At each end of a milling machine's two horizontal travels, a post 20 mm thick and 34 mm wide at its root carries a rubber buffer 46 mm above the mounting face; this part is the base that the post is welded to. Four of the posts stand at the ends of 40 mm wide steel strips, where 60 mm is free between the strip's end and a guide rail, and the post's buffer side stands 40 mm from the strip's end. The other two stand on a beam, where 56 mm is free between a label and the beam's end, and the buffer side stands 37 mm from that end. One post may have to take 7.6 kN, pushing it away from the travel; on the beam this push comes 49 mm above the mounting face, a little off the buffer's middle. With six posts to a machine, 180 a year are wanted.

The push tips the post backwards, so the screw on the buffer side does most of the holding and wants a long lever to the rear edge. I use the room almost fully: 54 mm long, with 3 mm free at each end on a strip, and 40 mm wide like the strip. On the beam it ends flush with the beam's end and 2 mm short of the label.

Two 6.6 mm holes for M6 stand 38 mm apart, one either side of the post. The front one is 46 mm from the rear edge, so it sees at most 7600 x 49/46 = 8.1 kN, which a class 8.8 screw holds. The rear edge presses back as hard, 17 mm behind the post, and bends the plate there: 8100 x 17/(40 x 10²/6) = 207 MPa. S235 yields at 235 MPa, so 10 mm is enough for a peak load, without much in hand.

It is a length of flat bar, sawn and drilled, and the same piece serves all six places.

The part in CadQuery (millimetres):

```python
"""Stop foot."""

import cadquery as cq

BOTH = (-1, 1)
CLEAR = {3: 3.4, 4: 4.5, 5: 5.5, 6: 6.6, 8: 9, 10: 11}
STOP_L, STOP_W, STOP_T, STOP_SCREWS = 54, 40, 10, 38  # the foot
POST_T = 20

STOP_HOLES = [((s * STOP_SCREWS - POST_T) / 2, 0) for s in BOTH]


def make_stop_foot():
    return (
        cq.Workplane("XY")
        .center(-POST_T / 2, 0)
        .rect(STOP_L, STOP_W)
        .extrude(STOP_T)
        .cut(
            cq.Workplane("XY")
            .pushPoints(STOP_HOLES)
            .circle(CLEAR[6] / 2)
            .extrude(STOP_T)
        )
    )


result = make_stop_foot()
```
